- Side wall of a drone's battery box. It keeps the box from leaning when the battery pushes fore and aft.
- Datum: middle of the wall, x along the box, z up.
- Corner posts: grooves 1.6 mm wide and 4 mm deep, their floors at x ±85.
- Floor and top of the box: 74 mm apart; they hold the wall in its grooves.
- Battery: 3.6 kg. At 3 g it puts up to 53 N of shear on each wall.
- A power plug, 21 x 10 mm, reaches from the battery into the wall near its middle and ends about flush with the wall's outer face; its leads run on outward. It is pulled by hand, with the fingers inside the wall.
- The pack needn't be enclosed. Weight counts.
- Outdoors, wet. 400 a year.

Shear is the only real load, and a truss carries it with half the sheet gone. The panel is 169.4 x 74 mm, so it enters each groove by 3.7 mm and needs no screws. At 1.5 mm thick it slides in with 0.1 mm of play.

A trapezoid window in the middle and a triangle at each end leave two sloping struts about 13 mm wide, with 9 mm edges above and below. At 53 N a strut carries about 41 N, or 2 MPa. The middle window is 76 mm wide at half height, which gives fingers room round the plug.

Phenolic laminate is light, stands the wet and doesn't conduct beside the battery's plug. It is routed from sheet, and the windows' corners are rounded by 3 to 5 mm for the cutter.

The part in CadQuery (millimetres):

```python
"""Side panel, drawn flat: y is up the wall, and one face lies at z = 0. A truss; the battery's plug passes through its middle window."""

import cadquery as cq

BOX_Y = 100
BOX_H = 74
PANEL_T = 1.5
POST_LEG = 19
POST_GROOVE = 4

PANEL_SHORT = POST_LEG - POST_GROOVE + 0.3  # from the box's corner to a panel's edge

half, high = BOX_Y - PANEL_SHORT, BOX_H / 2 - 9

middle_window = (
    cq.Workplane("XY")
    .polyline([(-62, -high), (62, -high), (14, high), (-14, high)])
    .close()
    .extrude(PANEL_T)
    .edges("|Z and <Y")
    .fillet(3)
    .edges("|Z and >Y")
    .fillet(5)
)

end_window = (
    cq.Workplane("XY")
    .polyline([(half - 8, high), (32, high), (half - 8, -high + 3)])
    .close()
    .extrude(PANEL_T)
    .edges("|Z")
    .fillet(3)
)

panel = (
    cq.Workplane("XY")
    .box(2 * half, BOX_H, PANEL_T, centered=(True, True, False))
    .cut(middle_window)
    .cut(end_window)
    .cut(end_window.mirror("YZ"))
)

result = panel
```
